- A robotic mower may run only while this key is plugged into its tail. The owner pulls it out before touching the blades.
- The socket is a blind round hole, level, 11 mm deep, 14.0 mm across at its floor and 14.2 at its mouth. It ends a boss 19 mm across that stands free at the tail.
- A magnet of 5 x 3 mm has to lie on the socket's axis, flat against its floor; a sensor behind the wall reads it.
- The key must stay in while the mower shakes over rough ground, yet come out with two fingers, wet or gloved.
- Rain, hose water, sun and frost. 100,000 a year.

A soft plug can hold by its own squeeze, so the key needs no latch. I mould it in TPU, which is elastic and tough.

The plug tapers from 14.2 mm near the tip to 14.7 under the head. In the socket this makes it 0.2 mm oversize at the bottom, 0.3 once the magnet has stretched the tip, and nearly 0.4 at the mouth, so it enters easily and tightens over the last millimetres. The tip is reduced to 13 mm as a lead-in.

A plain plug shuts the blind socket like a stopper from 1.5 mm in, with 9.5 mm still to go. Trapped air or water then keeps the magnet off the floor and pushes the key out, and suction holds the key back when it is pulled. So a groove 1 mm wide and 1 mm deep runs down its side, from the tip to the head. The socket's squeeze takes less than 0.2 mm of its depth, and 1.4 mm of wall is left under it. Toward the tip it widens by 0.2 mm, so that it leaves the mould.

It is hollow from the head down, with a wall of about 2.4 mm. That lets it give way, and keeps most of the moulding even in thickness. Only the ring round the magnet is about twice as thick, and may sink a little.

The magnet is glued into a 4.6 mm pocket in the tip, flush with the end, under a 2 mm floor. In a loose pocket of 5.1 mm only the glue holds it: should that let go, the magnet can stay behind in the socket, and the mower can run with the key out. The narrow pocket grips the magnet even without glue. Stretched by 9%, a TPU with a modulus of 20 MPa presses on the magnet's 47 mm² of rim with about 1 MPa; at a friction of 0.3 that holds some 14 N, and the magnet weighs half a gram. A 1 mm hole through the 2 mm floor lets the air out as the magnet is pressed in. The head is 24 mm across and stops 4 mm short of the boss, which leaves a gap for fingertips. Pull-out force is to be tested, and so is the grip on a magnet without glue.

CAD program (build123d, mm):

```python
"""Safety key. A soft plug that grips in the mower's socket; its magnet enables the drives.

z runs from the tip, at the socket's floor, to the head; in the mower it lies level.
"""

import math
from build123d import *

THIN = 2.5  # thickness of the head
MAGNET_T = 3
MAGNET_SEAT = 4.6  # the magnet is 5 across, so the TPU grips it
KEY_D = 14
KEY_LONG = 15
VENT = 1  # width and depth of the groove down the side, and the air hole behind the magnet


def outline(corners, z=0, inset=0, at=Plane.XY):
    """The sketch of an outline at height z over the plane, moved inward by inset."""
    points = [Vector(c[0], c[1], z) for c in corners]
    hand = math.copysign(1, sum(a.X * b.Y - a.Y * b.X for a, b in zip(points, points[1:] + points[:1])))
    turns = []
    for k, (p, corner) in enumerate(zip(points, corners)):
        a, b = (p - points[k - 1]).normalized(), (points[(k + 1) % len(points)] - p).normalized()
        p += Vector(-a.Y - b.Y, a.X + b.X) * (hand * inset / (1 + a.dot(b)))
        if len(corner) > 2 and corner[2]:
            radius = max(corner[2] - inset * hand * math.copysign(1, a.cross(b).Z), 0.3)
            half = math.acos(a.dot(b)) / 2
            turns.append([p - a * radius * math.tan(half), p + (b - a).normalized() * radius * (1 / math.cos(half) - 1), p + b * radius * math.tan(half)])
        else:
            turns.append([p])
    edges = []
    for turn, following in zip(turns, turns[1:] + turns[:1]):
        edges += [Edge.make_three_point_arc(*turn)] if len(turn) == 3 else []
        edges.append(Edge.make_line(turn[-1], following[0]))
    return at * Face(Wire(edges))


def section(profile):
    """The sketch of a turned profile of corners (r, z)."""
    return outline(profile, at=Plane.XZ)


with BuildPart() as key:
    revolve(section([(VENT / 2, MAGNET_T), (MAGNET_SEAT / 2, MAGNET_T), (MAGNET_SEAT / 2, 0), (KEY_D / 2 - 0.5, 0), (KEY_D / 2 + 0.1, 1.5), (KEY_D / 2 + 0.35, KEY_LONG), (12, KEY_LONG),
                     (12, KEY_LONG + THIN), (KEY_D / 2 - 2, KEY_LONG + THIN), (KEY_D / 2 - 2.3, MAGNET_T + 2), (VENT / 2, MAGNET_T + 2)]), Axis.Z)
    groove = [(0, KEY_D / 2 + 0.1, VENT + 0.2), (KEY_LONG, KEY_D / 2 + 0.35, VENT)]  # z, the plug's radius and the groove's width
    loft([outline([(-w / 2, r - VENT), (w / 2, r - VENT), (w / 2, KEY_D / 2 + 1), (-w / 2, KEY_D / 2 + 1)], z) for z, r, w in groove], ruled=True, mode=Mode.SUBTRACT)

result = key.part
```
